Each stator slot needs a closure that keeps its wires in and insulates them from the tooth tips. A motor has 24 slots, so we need 72,000 a year.

Radii are from the shaft axis. The core is 80 long with a bore radius of 37.5, and nothing may stand inside that. The slot mouth is 2.5 wide, and the inner corners of its lips lie at radius 38.3. A paper liner 0.3 thick covers the slot's sides from radius 39.3 outward and stands 3 out of each end of the core. Inside, the liner is 5.0 wide at radius 39.3 and 7.8 at radius 50.2.

The slot holds 112 wires of 0.6, which push toward the mouth and need all the room they can get. The closure is drawn in together with the coils, then varnished and baked. The winding may reach 155 °C at 415 V.

Wires press on this piece from behind, and it has only the two lips of the slot mouth to lean on. I make it a half-round channel of aramid paper 0.3 thick, which insulates and stands 155 °C. A solid wedge would fill space that the wires can use inside the channel.

The crown has an outside radius of 2.65. It rests on the corners of the lips and dips 0.3 into the mouth, which leaves 0.5 to the bore. The legs flare with the slot and lap the inside of the liner by 2.5, so the wires push the two papers together and no bare steel shows between them. Varnish then bonds the lap.

It is 80 + 2 × 3 = 86 long, level with the liner, so the wires don't rub on the edges of the core's end sheets.

The blank is a plain strip about 12 wide. A steel-rule die cuts it, and one fold over a form shapes it.

The part in OpenSCAD (millimetres):

```openscad
// Slot wedge. A half-round channel over the wires, whose legs lap those of the liner.

$fn = 96;

CORE_L = 80;
SLOT_R = [39.3, 50.5];
SLOT_W = [5.6, 8.4];
LINER_T = 0.3;
CUFF = 3;
WEDGE_AT = 40.65;
WEDGE_LAP = 2.5;
SLOT_FLARE = atan((SLOT_W[1] - SLOT_W[0]) / 2 / (SLOT_R[1] - LINER_T - SLOT_R[0]));
WEDGE_R = (SLOT_W[0] / 2 - LINER_T) * cos(SLOT_FLARE) + (WEDGE_AT - SLOT_R[0]) * sin(SLOT_FLARE);
WEDGE_BEND = 180 - 2 * SLOT_FLARE;
eps = 0.01;

// The outline of a wedge, from the tooth tips to between the legs of the liner, or the room inside it.
// The legs run on past their end by extra.
module wedge_section(inset = 0, extra = 0) {
    end = WEDGE_AT - WEDGE_R * sin(SLOT_FLARE) + WEDGE_LAP + extra;
    half = (WEDGE_R - inset) / cos(SLOT_FLARE) + (end - WEDGE_AT) * tan(SLOT_FLARE);
    steps = $fn / 2;
    crown = [
        for (i = [0 : steps])
            let (a = 180 - WEDGE_BEND / 2 + WEDGE_BEND * i / steps)
            [WEDGE_AT + (WEDGE_R - inset) * cos(a), (WEDGE_R - inset) * sin(a)]
    ];
    polygon(concat(crown, [[end, -half], [end, half]]));
}

module wedge() {
    translate([0, 0, -CUFF])
        linear_extrude(height = CORE_L + 2 * CUFF)
            difference() {
                wedge_section();
                wedge_section(LINER_T, eps);
            }
}

wedge();
```
